When a robot lifts its arm sideways from 0 to 90 degrees, a window in the upper-arm shell, whose rounded surface is supplied as CAD data, would let fingers in beside the servo, so a guard that moves with the arm must close it. Measured from the servo's axis, which runs fore and aft, the window extends from the body side to 15 mm outward and from 17 mm below upward; the fixed fork's cheeks stand 26 mm from the middle on one side and 26.5 mm on the other, fore and aft. The servo case is 33.5 mm wide and 44 mm long along its axis, with 28 mm discs at its ends, and offers two M3 threads on its outer side, 24 mm apart and 6 mm below the axis. On its body side is screwed a 3 mm steel link, 46 mm wide fore and aft, which reaches up to the axis. Three 4 mm leads come in from the body at axis height, and a 12 mm test finger must stay out; 100 are needed a year.

The guard continues the arm's rounded surface across the window, so it is a thin sculpted shell with a foot inside. Sintered PA12 makes that in one piece without a tool, and it is painted like the arm.

It is 50.4 mm wide, which leaves 0.8 mm to the nearer fork cheek. Its side walls are 1.8 mm thick to fit between cheek and link, to which they leave 0.4 mm, and are cut away round the turning discs. Towards the arm's shell it keeps a 0.4 mm seam.

The leads have to sweep through the guard as the arm lifts, so it has a slot from just below the axis up over the top. At 11 mm it passes the bundle and stops the test finger.

The foot lies 0.5 mm above the servo and folds down its outer side to the two M3 screws. It is 34 mm wide and 2.5 mm thick.

The model, in FreeCAD:

```python
"""Shoulder guard. Turns with the upper arm and fills its window between the yoke's cheeks. No finger enters the slot of the leads. Its foot is screwed to the roll servo"""

import math
import FreeCAD as App
import Part
from FreeCAD import Vector

THIN_WALL = 2.2
SEAM = 0.4
FINGER_ROOM, ARMPIT_X, ARMPIT_Z = 12, -32, (-1, -25, -75, -135)
UPPER_ROWS = ((-173, 37, -37, 37, 2, 0), (-140, 39, -40, 40, 2.1, 1), (-95, 42, -42, 42, 2.1, 2), (-45, 41, -41, 41, 2.1, 1), (0, 40, -40, 40, 2, 0), (16, 37, -37, 37, 2, 0), (28, 29, -29, 29, 2, 0), (36, 18, -18, 18, 2, 0), (39, 9, -9, 9, 2, 0))
CLEAR = {2: 2.4, 2.5: 2.9, 3: 3.4, 4: 4.5, 5: 5.5, 6: 6.6, 2.9: 3.3, 3.9: 4.4}
LARGE = {"width": 33.5, "horn_d": 28, "side": [(x, z) for x in (6, 32) for z in (-12, 12)]}
SHIM_T = 0.5
SHAFT_BORE = 14
YOKE_W = 24
YOKE_WAY = (YOKE_W / 2 + 3, -YOKE_W / 2 - 5)  # the window in the upper arm reaches so far out and down
GUARD_HALF, GUARD_SIDE_T, GUARD_SLOT, GUARD_FOOT_W, GUARD_FOOT_T = 25.2, 1.8, 11, 34, 2.5


def graded(rows, count):
    """Rows at even steps, on curves that pass through the given ones and never overshoot them."""
    steps = [math.hypot(b[0] - a[0], max(abs(v - u) for u, v in zip(a[1:], b[1:]))) for a, b in zip(rows, rows[1:])]
    rates = [[(v - u) / h for u, v in zip(a, b)] for a, b, h in zip(rows, rows[1:], steps)]
    slopes = [rates[0], *([2 * p * q / (p + q) if p * q > 0 else 0 for p, q in zip(a, b)] for a, b in zip(rates, rates[1:])), rates[-1]]
    out = []
    for i in range(count):
        s, k = i * sum(steps) / (count - 1), 0
        while k < len(steps) - 1 and s > steps[k]:
            s, k = s - steps[k], k + 1
        t, h = s / steps[k], steps[k]
        out.append([(1 + 2 * t) * (1 - t) ** 2 * a + t * (1 - t) ** 2 * h * p + t * t * (3 - 2 * t) * b + t * t * (t - 1) * h * q
                    for a, b, p, q in zip(rows[k], rows[k + 1], slopes[k], slopes[k + 1])])
    return out


def oval(z, half, front, back, fullness=2.0, x=0.0):
    """Points round a level section, anticlockwise from its back. Fullness 2 is an ellipse, 4 nearly square."""
    ring = []
    for k in range(24):
        c, s = math.cos(math.radians(90 + 15 * k)), math.sin(math.radians(90 + 15 * k))
        r = (abs(c) ** fullness + abs(s) ** fullness) ** (-1 / fullness)
        ring.append(Vector(x + half * r * c, (front + back) / 2 + (back - front) / 2 * r * s, z))
    return ring


def body(rows, wall=0.0, ends=(-1, -1), count=20):
    """A smooth solid through level sections. With a wall, the room inside; ends: how far its floor and roof lie inside the first and last row."""
    rings = [oval(*row) for row in graded(rows, count)]
    if wall:
        rooms = []
        for i, ring in enumerate(rings):
            below, above = rings[max(i - 1, 0)], rings[min(i + 1, count - 1)]
            room = []
            for k, point in enumerate(ring):
                along = (ring[(k + 1) % len(ring)] - point).normalize() + (point - ring[k - 1]).normalize()
                inner = point - along.cross(above[k] - below[k]).normalize() * wall
                room.append(Vector(inner.x, inner.y, {0: point.z + ends[0], count - 1: point.z - ends[1]}.get(i, inner.z)))
            rooms.append(room)
        rings = rooms
    wires = []
    for ring in rings:
        curve = Part.BSplineCurve()
        curve.interpolate(Points=ring, PeriodicFlag=True, Parameters=[float(k) for k in range(len(ring) + 1)])
        wires.append(Part.Wire([curve.toShape()]))
    return Part.makeLoft(wires, True, False, False, 8)


def block(x, y, z):
    """A box between two values on each axis."""
    return Part.makeBox(x[1] - x[0], y[1] - y[0], z[1] - z[0], Vector(x[0], y[0], z[0]))


LINK_SCREWS = [(across, -along) for along, across in LARGE["side"]]


def upper_form(wall=0.0):
    """The upper arm with its scallop; with a wall, the room inside."""
    points = [(-60, ARMPIT_Z[-1]), *[(ARMPIT_X - FINGER_ROOM * (k in (0, 3)), z) for k, z in enumerate(ARMPIT_Z[::-1])], (-60, ARMPIT_Z[0])]
    scallop = Part.Face(Part.makePolygon([Vector(x, z, 0) for x, z in points + points[:1]]))
    if wall:
        scallop = scallop.makeOffset2D(wall)
    cutter = scallop.extrude(Vector(0, 0, 100))
    cutter.translate(Vector(0, 0, -50))
    cutter.rotate(Vector(0, 0, 0), Vector(1, 0, 0), 90)
    return body(UPPER_ROWS, wall, (wall, wall), count=22).cut(cutter)


GUARD_SCREWS = LINK_SCREWS[:2]

end, sill, case, inner = YOKE_WAY[0] - SEAM, YOKE_WAY[1] + SEAM, LARGE["width"] / 2, GUARD_HALF - GUARD_SIDE_T
roof, foot = case + SHIM_T, (-GUARD_FOOT_W / 2, GUARD_FOOT_W / 2)

# room for the arm's inside and for the servo
room = upper_form(THIN_WALL).common(block((-60, end - THIN_WALL), (-inner, inner), (sill - 1, 60)))
servo_room = block((-LARGE["horn_d"] / 2 - 1, case), (-30, 30), (sill - 1, roof))

# the servo's room leaves an angled foot of this block
guard = upper_form().common(block((-60, end), (-GUARD_HALF, GUARD_HALF), (sill, 60)))
guard = guard.fuse(block((end - THIN_WALL, case + GUARD_FOOT_T), foot, (GUARD_SCREWS[0][1] - 5, roof + GUARD_FOOT_T)))
guard = guard.cut(room).cut(servo_room)
guard = guard.cut(block((-60, SHAFT_BORE / 2 + 1), (-GUARD_SLOT / 2, GUARD_SLOT / 2), (-SHAFT_BORE / 2 - 1, 60)))
for y, z in GUARD_SCREWS:
    guard = guard.cut(Part.makeCylinder(CLEAR[3] / 2, GUARD_FOOT_T, Vector(case, y, z), Vector(1, 0, 0)))

result = guard
Part.show(result)
```
